Needed: 12,000 flat seals a year, for the joint between a motor's frame and the connector box on top of it. x runs toward the shaft end from the power connector's axis, y across.

- Box foot: x -30.5 to 19, 38 wide, corners of 1.2 radius. Cavity above: a tower room 33.4 square with solid corners, and a duct 14.4 wide back to x -27.2.
- Screws M3 at (14.7, ±14.7) and (-23.5, ±14).
- Frame: flat pad 41 wide. Its lead window, 16 x 16, is centred at x -19.5 and lined with a soft bush that the seal must keep from rising.
- A bare earthing seat on the frame, x -5 to 9 and y -15 to -5, must stay open.
- The joint closes to 0.8 mm.
- IP67, warm housing, no oil bath.

The joint is flat and static, so a sheet gasket does, cut on a steel-rule die. NBR suits a warm, dry housing. A thickness of 1 mm closed to 0.8 mm is a squeeze of 20%.

The outside follows the box's foot. The opening is a cross in the tower, 31 mm long each way with arms 19.4 mm wide, and a slot 14.4 mm wide toward the rear. The arms leave the earthing seat free by 0.5 mm at its outer side, and the filled corners keep rubber round the front screws.

The rubber is at least 3.3 mm wide between inside and outside. The tower's walls press only 2.3 mm of it, which is still over twice its thickness and enough for a flat static joint. The weakest place is at the front screws, since water can get into their holes under the heads. The tower's solid corners begin 11.2 mm from the axis, so between hole and room they press 14.7 - 1.7 - 11.2 = 1.8 mm. That is still more than the rubber's thickness, and it lies right beside the screw, where the joint is pressed hardest. Over the rear 12 mm of the window the slot is narrower than the hole, so 0.8 mm of gasket lies over each side of the bush and holds it down. The front 4 mm lies open in the cross. But the bush is one closed ring, 5.8 mm tall, and its front end reaches only 5.2 mm past the stretch that the duct's walls press (x -16.7 to -11.5), so the held sides, with the bush's own grip in the window, keep the front from rising too. Four holes of 3.4 mm pass the screws.

The part in FreeCAD (millimetres):

```python
"""Box gasket."""

import FreeCAD as App
import Part
from FreeCAD import Vector

CLEAR = {3: 3.4, 4: 4.5, 5: 5.5}
GASKET_T = 1
TOWER = 38
TOWER_WALL = 2.3
DUCT_REACH = 29.5
DUCT_W = 19
FOOT_REACH = 30.5
FOOT_SCREWS = (-23.5, 14)
POWER_SCREWS = 29.4


def corners(length, width):
    return [(sx * length / 2, sy * width / 2) for sx, sy in ((1, 1), (-1, 1), (-1, -1), (1, -1))]


POWER_HOLES = corners(POWER_SCREWS, POWER_SCREWS)
TOWER_THROUGH = [p for p in POWER_HOLES if p[0] > 0]  # the front screws run on into the frame
FOOT_HOLES = [(FOOT_SCREWS[0], s * FOOT_SCREWS[1]) for s in (1, -1)]


def block(length, width, x=0):
    """A gasket-thick box, centred on (x, 0)."""
    return Part.makeBox(length, width, GASKET_T, Vector(x - length / 2, -width / 2, 0))


def round_corners(shape, radius):
    """Fillet all the upright edges."""
    return shape.makeFillet(radius, [e for e in shape.Edges if e.BoundBox.ZLength > GASKET_T / 2])


foot = round_corners(block(TOWER / 2 + FOOT_REACH, TOWER, (TOWER / 2 - FOOT_REACH) / 2), 1.2)

opening = block(TOWER - 7, POWER_SCREWS - 10).multiFuse([
    block(POWER_SCREWS - 10, TOWER - 7),
    block(DUCT_REACH, DUCT_W - 2 * TOWER_WALL, -DUCT_REACH / 2 + TOWER_WALL),
]).removeSplitter()
opening = round_corners(opening, 1)

holes = [Part.makeCylinder(CLEAR[3] / 2, GASKET_T, Vector(x, y, 0)) for x, y in TOWER_THROUGH + FOOT_HOLES]

gasket = foot.cut(opening)
for hole in holes:
    gasket = gasket.cut(hole)

result = gasket
Part.show(result)
```
